A mouse-shaped show robot needs its two mouse buttons as lids that rise together over two wells, one on each side of a 16.6 mm wide spine; 60 sets a year, indoors. Taking the level hinge axis and the body's mid-plane as datum, the wells reach from 3 to 101 mm ahead and out to 44.5 mm on each side, the lids follow the body's given curve, and raised trim stands on the spine, 7 mm wide from 27.5 to 37.5 mm ahead and 10 mm wide from 54.5 to 87.5 mm ahead. They hang between two lugs whose faces are 26.4 mm apart on 3 mm pins, 10 mm long, that pass through 4 mm of lug, and work from 20 to 110° open; a servo that stalls at 0.2 N m moves them by a rod whose M2 screw sits 10 mm from the axis, 62° below level to the rear when shut, with the rod's bush ending 2.35 mm left of the mid-plane.

Both lids share one servo, so I make them one piece: two blades on an 8 mm barrel, 26 mm wide, with 0.2 mm free at each lug. Double-curved blades at 60 a year suit resin printing, standing on the hinge, then paint.

The stalled servo yields at 0.2 / 0.105 = 1.9 N at the tips. The blades are 1.2 mm thick there and thicken toward the hinge, to at least 2.4 mm at 20 mm from it. All of that force on one blade gives at most 4 MPa. Each blade joins the barrel through a root 12.3 mm wide.

Ahead of the trim's rear end the blades stand 15.4 mm apart, so they pass the trim and still overlap the spine's edges by 0.6 mm. Behind it they close to a 1 mm gap. The lever is 2.2 mm thick and begins at the bush's end. The pins are glued into 3.05 mm blind holes and turn in the lugs.

CAD program (FreeCAD, mm):

```python
"""Flaps, drawn shut. x points left from the mid-plane, y to the rear and z up; the hinge axis lies at y = 1.5, z = 123.3."""

import FreeCAD as App
import Part
from FreeCAD import Vector
import math

NOSE_Y, TAIL_Y = -104, 145
RIM_Z = 62
SKIRT_Z = 68
DRAFT = 3
SHELL_ROWS = [  # y, half width, height above the skirt, fullness (2 is an ellipse)
    (-105, 71, 19, 2.4), (-70, 73, 44, 2.4), (-35, 75, 57, 2.3), (0, 76, 61, 2.2),
    (35, 78, 58, 2.0), (70, 78, 49, 1.75), (105, 75, 34, 1.55), (140, 71, 18, 1.5)]
NOSE_ROUND = (58, 14, 2.1)  # length of the rounding in plan, in profile, and its fullness
TAIL_ROUND = (62, 20, 2.3)
SEAM = 0.2
WELL_BOTTOM_Z = 86
FLAP_SIDE = [(43.5, -4.5), (44.5, -33), (44, -56), (40, -82), (29.5, -103.5)]
FLAP_SLOT_HALF, FLAP_SLOT_Y, FLAP_GAP, FLAP_HEEL_Y = 7.7, -25, 1, -7.5  # heel: the rear edge at the gap, where it clears the crown
FLAP_T, FLAP_WEDGE, FLAP_LIFT, FLAP_STRETCH = 1.2, 0.85, 0.3, 1.08  # thickness at the tip, and the angle by which it grows toward the hinge, to bear the 2 N at which the servo gives way
HINGE_Y, HINGE_Z, HINGE_HALF, HINGE_R, HINGE_LUG = 1.5, 123.3, 13, 4, 4
HINGE_PIN_D, HINGE_PIN_L = 3, 10  # one from each side
FLAP_ROOT = [((-7, 126.3), 4.2), ((-16, 126.5), 1.5)]  # circles (y, z) of each blade's root
FLAP_SWELL = (0, 125.5, 4)  # y, z and slope of the flat that thickens the blades toward their roots
FLAP_LEVER = 10
FLAP_LEVER_T = 2.2
FLAP_LEVER_SHUT = -62
FLAP_ROD_X = 1.5  # middle of the rod's bush, left of the mid-plane
ROD_EYE_R = 2.8
ROD_BUSH_L = 1.7
LEAD_IN = 0.3  # chamfer at the mouth of a seat

X, Z = Vector(1, 0, 0), Vector(0, 0, 1)


def polar(radius, angle, about=(0, 0)):
    return about[0] + radius * math.cos(math.radians(angle)), about[1] + radius * math.sin(math.radians(angle))


def heading(a, b):
    return math.degrees(math.atan2(b[1] - a[1], b[0] - a[0]))


def belt_arcs(circles):
    """Arcs (start, middle, end) of a belt laid anticlockwise round circles."""
    ways = []
    for (a, ra), (b, rb) in zip(circles, circles[1:] + circles[:1]):
        ways.append(heading(a, b) - math.degrees(math.asin((rb - ra) / math.dist(a, b))))
    arcs = []
    for (centre, r), start, end in zip(circles, ways[-1:] + ways, ways):
        sweep = (end - start) % 360
        arcs.append([polar(r, start + sweep * k / 2 - 90, centre) for k in range(3)])
    return arcs


def belt(circles, x):
    """A face across the x axis, from circles (y, z)."""
    arcs = [[Vector(x, *p) for p in arc] for arc in belt_arcs(circles)]
    edges = []
    for a, b in zip(arcs, arcs[1:] + arcs[:1]):
        edges += [Part.Arc(*a).toShape(), Part.makeLine(a[2], b[0])]
    return Part.Face(Part.Wire(edges))


def rod(d, start, end):
    way = Vector(*end) - Vector(*start)
    return Part.makeCylinder(d / 2, way.Length, Vector(*start), way)


def seat(d, mouth, floor):
    """A bore with a lead-in at its mouth."""
    deep, r = math.dist(mouth, floor), d / 2
    mouth, way = Vector(*mouth), (Vector(*floor) - Vector(*mouth)).normalize()
    lead = Part.makeCone(r + LEAD_IN, r, LEAD_IN, mouth, way)
    return lead.fuse(Part.makeCylinder(r, deep - LEAD_IN, mouth + way * LEAD_IN, way))


def shell_row(y):
    """Half width, height and fullness at y, on a smooth curve through the rows."""
    rows = [[2 * a - b for a, b in zip(*SHELL_ROWS[:2])], *SHELL_ROWS, [2 * b - a for a, b in zip(*SHELL_ROWS[-2:])]]
    k = min(max(sum(r[0] <= y for r in rows) - 1, 1), len(rows) - 3)
    t = (y - rows[k][0]) / (rows[k + 1][0] - rows[k][0])
    return [b + t * (c - a + t * (2 * a - 5 * b + 4 * c - d + t * (3 * (b - c) + d - a))) / 2 for a, b, c, d in zip(*rows[k - 1:k + 3])][1:]


def shell_section(y, grow=0.0):
    """The same with nose and tail rounded, for a skin that lies grow outside the shell."""
    half, high, n = shell_row(y)
    half, high = half + grow, high + grow * math.hypot(1, shell_row(y + 0.5)[1] - shell_row(y - 0.5)[1])
    inside, (plan, profile, power) = (y - NOSE_Y, NOSE_ROUND) if y < 0 else (TAIL_Y - y, TAIL_ROUND)
    share = [(1 - max((length - inside) / (length + grow), 0) ** power) ** (1 / power) for length in (plan, profile)]
    return half * share[0], high * share[1], n


def spaced(points, count):
    """Points at even steps along a finely drawn line."""
    run = [0]
    for a, b in zip(points, points[1:]):
        run.append(run[-1] + math.dist(a, b))
    spots = []
    for k in range(1, count):
        s = run[-1] * k / count
        i = sum(r <= s for r in run) - 1
        t = (s - run[i]) / (run[i + 1] - run[i])
        spots.append(tuple(a + (b - a) * t for a, b in zip(points[i], points[i + 1])))
    return [points[0], *spots, points[-1]]


def clamped_spline(points, first, last):
    """A cubic through points at parameters 0, 1, 2..., with the derivatives first and last at its ends."""
    n = len(points) - 1
    poles = [points[0], points[0] + first * (1 / 3), *points[1:-1], points[-1] - last * (1 / 3), points[-1]]
    for _ in range(40):  # each round brings the poles closer by a factor of about four
        for i in range(1, n):
            before = 1 / 4 if i == 1 else 1 / 6
            after = 1 / 4 if i == n - 1 else 1 / 6
            poles[i + 1] = (points[i] - poles[i] * before - poles[i + 2] * after) * (1 / (1 - before - after))
    curve = Part.BSplineCurve()
    curve.buildFromPolesMultsKnots(poles, [4] + [1] * (n - 1) + [4], [float(k) for k in range(n + 1)], False, 3)
    return curve.toShape()


def dome(grow=0.0, stretch=1.0):
    """The mouse's body as one loft."""
    first, last = NOSE_Y - grow + 0.05, TAIL_Y + grow - 0.05
    ys = [first + (last - first) * (1 - math.cos(k * math.pi / 600)) / 2 for k in range(601)]
    sections, draft = [], math.tan(math.radians(DRAFT))
    for y, _, _ in spaced([(y, *shell_section(y, grow)[:2]) for y in ys], 36):
        half, high, n = shell_section(y, grow)
        skirt, lean = half + draft * (SKIRT_Z - RIM_Z), math.copysign(draft, y) * (1 - half / (shell_row(y)[0] + grow))
        arch = [(half * math.copysign(abs(math.cos(t)) ** (2 / n), math.cos(t)), SKIRT_Z + high * abs(math.sin(t)) ** (2 / n)) for t in (k * math.pi / 200 for k in range(201))]
        points = [Vector(x, y * stretch + lean * (SKIRT_Z - z), z) for x, z in spaced([(skirt, RIM_Z), *arch, (-skirt, RIM_Z)], 16)]
        step = (points[1] - points[0]).Length
        curve = clamped_spline(points, Vector(-draft, -lean, 1) * step, Vector(-draft, lean, -1) * step)
        sections.append(Part.Wire([curve, Part.makeLine(points[-1], points[0])]))
    return Part.makeLoft(sections, True, False, False, 8)


def flap_root(x0, x1):
    """What joins a blade to the hinge, as it lies when shut."""
    return belt([((HINGE_Y, HINGE_Z), HINGE_R - 0.1), *FLAP_ROOT], x0).extrude(Vector(x1 - x0, 0, 0))


def side_round(edge, u, v, a, b, r):
    """Rounding between a clockwise outline's curved edge and its line a-b, which meet at u; v lies beyond the rounding.
    Gives the parameter where it leaves the edge, and its points from there to the line."""
    inward = (b - a).normalize().cross(Z)
    for _ in range(60):
        middle = (u + v) / 2
        normal = edge.tangentAt(middle).cross(Z)
        centre = edge.valueAt(middle) + normal * r
        if (centre - a).dot(inward) < r:
            u = middle
        else:
            v = middle
    return middle, [edge.valueAt(middle), centre - (normal + inward).normalize() * r, centre - inward * r]


tip_y, (y, z, slope) = FLAP_SIDE[-1][1], FLAP_SWELL
hinge = (HINGE_Y, HINGE_Z)
eye = polar(FLAP_LEVER, FLAP_LEVER_SHUT, hinge)
pin_end = HINGE_HALF + SEAM + HINGE_LUG - HINGE_PIN_L

# plan of the left blade
side = Part.BSplineCurve()
side.interpolate([Vector(px, py, 70) for px, py in FLAP_SIDE])
edge = side.toShape()
corners = [Vector(px, py, 70) for px, py in [
    (FLAP_SLOT_HALF, tip_y - 1), (FLAP_SLOT_HALF, FLAP_SLOT_Y), (FLAP_GAP / 2, FLAP_SLOT_Y),
    (FLAP_GAP / 2, FLAP_HEEL_Y), (HINGE_HALF + 1, FLAP_HEEL_Y)]]
u0, u1 = edge.ParameterRange
half_way = (u0 + u1) / 2
heel_u, heel = side_round(edge, u0, half_way, corners[-1], Vector(*FLAP_SIDE[0], 70), 5)
tip_u, tip = side_round(edge, u1, half_way, Vector(*FLAP_SIDE[-1], 70), corners[0], 2)
line = [tip[2], *corners, heel[2]]
plan = Part.Wire([
    side.toShape(heel_u, tip_u),
    Part.Arc(*tip).toShape(),
    *[Part.makeLine(a, b) for a, b in zip(line, line[1:])],
    Part.Arc(*reversed(heel)).toShape()])
prism = Part.Face(plan).extrude(Vector(0, 0, 80))
for corner_y, r in ((FLAP_SLOT_Y, 5), (tip_y - 1, 2)):
    spot = Vector(FLAP_SLOT_HALF, corner_y, 110)
    prism = prism.makeFillet(r, [e for e in prism.Edges if (e.CenterOfMass - spot).Length < 0.1])

# blades
skin = dome(FLAP_LIFT + FLAP_T, FLAP_STRETCH).rotated(Vector(0, tip_y, WELL_BOTTOM_Z), X, FLAP_WEDGE)
below = Part.makeBox(400, 400, 200, Vector(-200, -200, -200)).rotated(Vector(0, 0, 0), X, slope).translated(Vector(0, y, z))
blade = skin.common(prism).cut(dome(FLAP_LIFT, FLAP_STRETCH).common(below))
blade = blade.fuse(flap_root(FLAP_GAP / 2 + 0.1, HINGE_HALF - 0.1)).removeSplitter()
flaps = blade.fuse(blade.mirror(Vector(0, 0, 0), X))

flaps = flaps.fuse(rod(2 * HINGE_R, (-HINGE_HALF, *hinge), (HINGE_HALF, *hinge))).removeSplitter()
lever = belt([(hinge, HINGE_R - 0.2), (eye, ROD_EYE_R)], FLAP_ROD_X + ROD_BUSH_L / 2).extrude(Vector(FLAP_LEVER_T, 0, 0))
flaps = flaps.fuse(lever).removeSplitter()
for way in (1, -1):
    flaps = flaps.cut(seat(HINGE_PIN_D + 0.05, (way * HINGE_HALF, *hinge), (way * pin_end, *hinge)))
flaps = flaps.cut(rod(2.2, (0, *eye), (10, *eye)))

result = flaps.removeSplitter()
Part.show(result)
```
